- Left-hand rail for a fork carriage that rises 100 mm with 2 t.
- Datum: the wall's front face, truck's centre plane, floor.
- Two track rollers, 62 mm in diameter with a 24 mm tread, run in it; the treads' middle is 280.5 mm left of centre, their axes about 58.5 in front of the wall.
- The upper roller travels from height 465 to 565 and pushes away from the wall. The lower travels from 85 to 185 and pushes toward it. Each gives 17.7 kN.
- A bronze pad on each roller's end bears sideways on the rail, its face 296.8 from centre.
- The wall has 13.5 mm holes 284 from centre, at heights 465, 515 and 565.
- A 15 mm plate is welded to the outer side, 309 from centre, from height 120 to 590.
- A stop bar lies above, from height 591.
- 40 a year, indoors.

On a 24 mm tread of 31 mm radius, 17.7 kN presses with 0.418 x √(17,700 x 210,000 / (24 x 31)) = 930 MPa. Mild steel would yield under that, so I mill the rail from heat-treated 42CrMo4 bar. This steel cracks beside a weld that is made cold, so the rail is preheated to about 300 °C before the side plate is welded on, and cools slowly.

The groove is 63 mm wide for a 62 mm roller, which then touches one wall only and rolls freely. The 12 mm web gives the pad 0.2 mm of play. The front wall is 12 mm thick. The upper roller loads it 16.5 mm from the web; spread over 60 mm, that bends it with about 200 MPa.

The wall side is 27 mm thick, because it is tapped M12 at the three holes. The drilled holes end 2.4 mm short of the track, at heights where only the upper roller runs, and that one leans the other way. So the bolts pull from behind it, within 3.5 mm of the tread's middle.

The length, from 65 to 590, covers both travels. The tapped end makes the rail handed.

The model, in OpenSCAD:

```openscad
// Left guide channel, drawn upside down: -z is up in the truck, +x points to the wall and +y to the truck's centre plane.
// The origin lies 309 left of centre, 58.5 in front of the wall and at height 327.5.

$fn = 96;

EDGE_BREAK = 0.3;  // chamfer that belt and brush leave on the cut edges that a hand meets, before the powder coat
GUIDE_X = 269;
GUIDE_TOP = 590;
GUIDE_FOOT = 65;  // the channel reaches on down behind the fork
CHANNEL_H = 40;
CHANNEL_FRONT = 12;
// the thick back wall lies on the bulkhead and takes the back bolts
CHANNEL_WEB = 12;
CHANNEL_BACK = 27;
TRACK_GAP = 63;
TRACK_CORNER = 2;
CHANNEL_W = CHANNEL_BACK + TRACK_GAP + CHANNEL_FRONT;
CHANNEL_L = GUIDE_TOP - GUIDE_FOOT;
// in line with the upper roller's pull, over all of its travel
BACK_BOLT_X = 284;
BACK_BOLT_ZS = [for (k = [0:2]) 465 + 50 * k];
BACK_BOLT_THREAD = 16;
BACK_BOLT_DRILL = [10.2, 21.5];  // diameter, depth
eps = 0.01;

back = TRACK_GAP / 2 + CHANNEL_BACK;
half = TRACK_GAP / 2;

// The room of a blind hole below z = 0, with the cone that a drill of this point angle leaves.
module drilled(diameter, depth, point) {
    cone = diameter / 2 / tan(point / 2);
    rotate_extrude()
        polygon([[0, 0], [diameter / 2, 0], [diameter / 2, -depth], [0, -depth - cone]]);
}

module rod(diameter, low, high) {
    translate([0, 0, low]) cylinder(d = diameter, h = high - low);
}

BACK_BOLT_SPOTS = [for (z = BACK_BOLT_ZS) [GUIDE_X + CHANNEL_H - BACK_BOLT_X, z - GUIDE_FOOT - CHANNEL_L / 2]];

// The bar that the track is cut from, with its end edges broken.
module bar() {
    hull() {
        translate([back - CHANNEL_W, 0, -CHANNEL_L / 2 + EDGE_BREAK])
            cube([CHANNEL_W, CHANNEL_H, CHANNEL_L - 2 * EDGE_BREAK]);
        translate([back - CHANNEL_W + EDGE_BREAK, EDGE_BREAK, -CHANNEL_L / 2])
            cube([CHANNEL_W - 2 * EDGE_BREAK, CHANNEL_H - 2 * EDGE_BREAK, CHANNEL_L]);
    }
}

// Section of the track, open towards +y.
module track_section() {
    hull() {
        for (side = [-1, 1])
            translate([side * (half - TRACK_CORNER), CHANNEL_WEB + TRACK_CORNER]) circle(TRACK_CORNER);
        translate([-half, CHANNEL_H]) square([TRACK_GAP, 1]);
    }
}

// The room of the track, flared at both ends to break its edges.
module track() {
    linear_extrude(CHANNEL_L, center = true) track_section();
    for (end = [0, 1])
        mirror([0, 0, end])
            hull() {
                translate([0, 0, CHANNEL_L / 2 - EDGE_BREAK - eps])
                    linear_extrude(eps) track_section();
                translate([0, 0, CHANNEL_L / 2])
                    linear_extrude(eps) offset(delta = EDGE_BREAK) track_section();
            }
}

// The right one; heat-treated, since each roller presses its track with 930 MPa. The web's back is y = 0, the track's middle x = 0, and the back wall is at +x.
// That wall is tapped at its upper end, where no roller bears on it.
module guide_channel() {
    difference() {
        bar();
        track();
        for (spot = BACK_BOLT_SPOTS)
            translate([back, spot[0], spot[1]]) rotate([0, 90, 0]) {
                rod(12, -BACK_BOLT_THREAD, eps);
                drilled(BACK_BOLT_DRILL[0], BACK_BOLT_DRILL[1], 118);
            }
    }
}

mirror([0, 0, 1]) guide_channel();
```
